Ten of these uprights carry a balance trainer's frame on its feet and its base cover on the frame; at 150 machines that makes 1500 a year. From the pillar's lower end: it is welded into 20.2 mm holes through a frame tube that reaches from 0 to 40 mm, and takes a levelling foot's M10 stem from below, whose end lies at 23 mm and has a 4 mm hexagon socket; the foot's base lies 7 mm below the pillar. The cover's underside rests at 105 mm and is held by an M6 screw from above. Under the cover, at eight of the ten, lies a board, 12 mm thick there, with an 18 mm hole, on a washer of 13 × 24 × 2.5 mm. The other two stand at the tail, where the column's rear foot cover, which also encloses the mains electrics, lies over the screw. A footstep of 2000 N comes down through the board. The foot must be adjustable with the cover in place.

The last sentence decides the shape: the pillar is hollow. With the cover's screw out, a 4 mm key goes down through the M6 thread's 5 mm core, whose bore meets an 8.5 mm bore from below, and turns the foot's stem. At the two tail pillars the mains plug must be pulled and the rear foot cover taken off first.

Outside it is 20 mm up to 90.5 mm, then a 12 mm spigot to 105 mm. The washer sits on that shoulder and brings the board's underside to 93 mm, so board and pillar end level under the cover. The spigot has 3 mm of play all round in the board's hole, which takes up the welded frame's error. The 2000 N press the shoulder's ring, 13 to 20 mm, with 11 MPa.

The M10 thread is 32 mm deep, leaving 9 mm above the stem. Lowering uses at most 7 mm of that, as the foot's base then meets the pillar. All of it is round and coaxial, so it is turned from 20 mm S235 bar, which also welds well.

The part in build123d (millimetres):

```python
"""Pillar."""

import math
from collections import namedtuple
from build123d import *

Drilled = namedtuple("Drilled", "at along d depth thread sink reamed", defaults=[0, 0, False])
Turned = namedtuple("Turned", "outside inside holes grooves", defaults=[None, (), ()])
PITCH = {3: 0.5, 4: 0.7, 5: 0.8, 6: 1.0, 7: 0.75, 8: 1.25, 10: 1.5, 12: 1.75, 14: 1.5, 16: 1.5, 22: 1.0}
UP = (0, 0, 1)
DOWN = (0, 0, -1)
LEAD_IN = 0.5


def tan(angle):
    return math.tan(math.radians(angle))


TRACK_RIM_Z = 105
WALL = 3  # all formed covers
BASE_Z = 120
CHASSIS_Z0 = 12
PILLAR_D = 20
SPIGOT_D = 12
SPIGOT_WASHER = (13, 24, 2.5)
TREAD_T = BASE_Z - WALL - TRACK_RIM_Z


def facing(at, z, x=None):
    """A place whose z axis points along z."""
    return Location(Plane(Vector(at), x_dir=x, z_dir=Vector(z)))


def half_section(points):
    """The sketch of a round piece, from (radius, z) points."""
    with BuildSketch(Plane.XZ) as sketch:
        with BuildLine():
            Polyline(*points, close=True)
        make_face()
    return sketch.sketch


def stepped(z, *steps, bore=False):
    """(radius, z) points of a shaft or bore that starts at z, from (diameter, up to z) steps, with lead-ins at both ends."""
    points = []
    for d, to in steps:
        points += [(d / 2, z), (d / 2, to)]
        z = to
    (r0, z0), (r1, z1), lead = points[0], points[-1], LEAD_IN if bore else -LEAD_IN
    return [(r0 + lead, z0), (r0, z0 + LEAD_IN), *points[1:-1], (r1, z1 - LEAD_IN), (r1 + lead, z1)]


def turned(outside, inside=None):
    revolve(half_section(outside + (inside or [(0, outside[0][1]), (0, outside[-1][1])])[::-1]), Axis.Z)


def drill(holes):
    """Cuts drilled holes, with the drill's point, and their threads at the major diameter."""
    for hole in holes:
        r = (round(hole.d - PITCH[hole.d] + 0.01, 1) if hole.thread else hole.d) / 2
        mouth = [(hole.d / 2, 0), (hole.d / 2, hole.thread), (r, hole.thread)] if hole.thread else [(r, 0)]
        if hole.sink:
            mouth = [(hole.sink / 2, 0), (r, hole.sink / 2 - r)]
        shape = half_section([(0, 0), *mouth, (r, hole.depth), (0, hole.depth + r / tan(59))])
        add(Solid.revolve(shape.face(), 360, Axis.Z).moved(facing(hole.at, hole.along)), mode=Mode.SUBTRACT)


PILLAR_L = BASE_Z - WALL - CHASSIS_Z0
PILLAR = Turned(stepped(0, (PILLAR_D, PILLAR_L - TREAD_T - SPIGOT_WASHER[2]), (SPIGOT_D, PILLAR_L)),  # hollow: with the cover's screw out, a key from above turns the foot
                holes=[Drilled((0, 0, 0), UP, 10, PILLAR_L - 30, 32), Drilled((0, 0, PILLAR_L), DOWN, 6, 32, 14)])
shape = PILLAR

with BuildPart() as part:
    turned(shape.outside, shape.inside)
    drill(shape.holes)
    for d, root, z0, z1 in shape.grooves:
        revolve(half_section([(d - root / 2, z0), (root / 2, z0), (root / 2, z1), (d - root / 2, z1)]), Axis.Z, mode=Mode.SUBTRACT)

result = part.part
```
